- Carries a stereo camera on the end of a robot arm that inspects tomato plants; 12 a year.
- Datum: centre of the arm's tool face; z out of the face, x up when the camera is level, y across.
- Tool face: ISO 9409-1-50-4-M6, four M6 threads on a 50 mm circle, at 45° to x.
- Camera: 175 mm wide, 30 high, 33 deep, 160 g. Its underside must lie at x 93. Two M3 threads in the underside, at z 28 and y ±10.
- The camera looks along z, and nothing may stand in its view.
- The camera's lead, 4.5 mm thick, leaves its back at x 105, y 0, and hangs free behind the tool face.
- Load: the camera's weight, and the arm's quick moves, about 5 N.
- Damp, warm air; leaves brush past.

With 5 N to carry and twelve a year to make, this is a printed part: PA12, sintered, with no tool and no coating. It is light, which matters at the end of an arm, and damp doesn't corrode it.

The base is a rounded plate, 88 by 88 mm and 10 thick, which spreads the screws' pull over the tool face. The four M6 holes are countersunk, so no heads stand out.

From its upper edge a neck 34 mm wide and 17 thick runs up. At the top it turns forward into a shelf 6 mm thick, whose upper face lies at x 93. The shelf ends at z 42, behind the camera's front at 44.5, so it stays out of view. The camera's screws sit only 11 mm in front of the neck, so the shelf hardly bends. The neck has a slot of 34 by 10 mm, which saves about 5 g; the camera's lead doesn't need it, as it runs back above the neck. A 3 mm radius between neck and shelf keeps cracks from starting there, and a slope leads from the neck down to the plate.

The part in CadQuery (millimetres):

```python
"""Camera bracket. Lies on the tool face, z = 0, and reaches up along x."""

import cadquery as cq

CLEAR = {3: 3.4, 4: 4.5, 5: 5.5, 6: 6.6, 8: 9, 10: 11}
SUNK_HEAD = {3: 6.72, 4: 8.96, 5: 11.2, 6: 13.44, 8: 17.92}
TOOL_PCD = 50
BRACKET_W, BRACKET_T, BRACKET_NECK, BRACKET_TOP = 88, 10, 34, 93
CAMERA_AHEAD, CAMERA_SCREWS = 28, 20


def outline(*corners):
    """A closed polygon's points; a corner's third number is its radius."""
    return [c[:2] for c in corners], [c for c in corners if len(c) > 2]


def oblong(l, w, radius, height):
    return cq.Workplane("XY").box(l, w, height, centered=(True, True, False)).edges("|Z").fillet(radius)


w, neck = BRACKET_W / 2, BRACKET_NECK / 2

points, rounded = outline((w - 8, 0), (BRACKET_TOP - 8, 0), (BRACKET_TOP, 8), (BRACKET_TOP, CAMERA_AHEAD + 14, 3), (BRACKET_TOP - 6, CAMERA_AHEAD + 14, 2), (BRACKET_TOP - 6, 17, 3), (w + 2, 17, 5), (w - 8, BRACKET_T))
arm = cq.Workplane("XZ").polyline(points).close().extrude(neck, both=True)
for x, z, radius in rounded:
    arm = arm.edges(cq.selectors.NearestToPointSelector((x, 0, z))).fillet(radius)

bracket = (
    oblong(BRACKET_W, BRACKET_W, 32, BRACKET_T)
    .union(arm)
    .cut(oblong(34, 10, 4.5, 20).translate((w + 22, 0, 0)))  # slot through the neck, to save weight
)

# Clearance holes for ISO 10642 heads that lie flush with the top
bracket = (
    bracket.copyWorkplane(cq.Workplane("XY", origin=(0, 0, BRACKET_T)))
    .polarArray(TOOL_PCD / 2, 45, 360, 4)
    .cskHole(CLEAR[6], SUNK_HEAD[6], 90, depth=BRACKET_T)
)

camera_face = cq.Plane(origin=(BRACKET_TOP - 6, 0, CAMERA_AHEAD), xDir=(0, 1, 0), normal=(-1, 0, 0))
bracket = (
    bracket.copyWorkplane(cq.Workplane(camera_face))
    .pushPoints([(-CAMERA_SCREWS / 2, 0), (CAMERA_SCREWS / 2, 0)])
    .hole(CLEAR[3], 6)
)

result = bracket
```
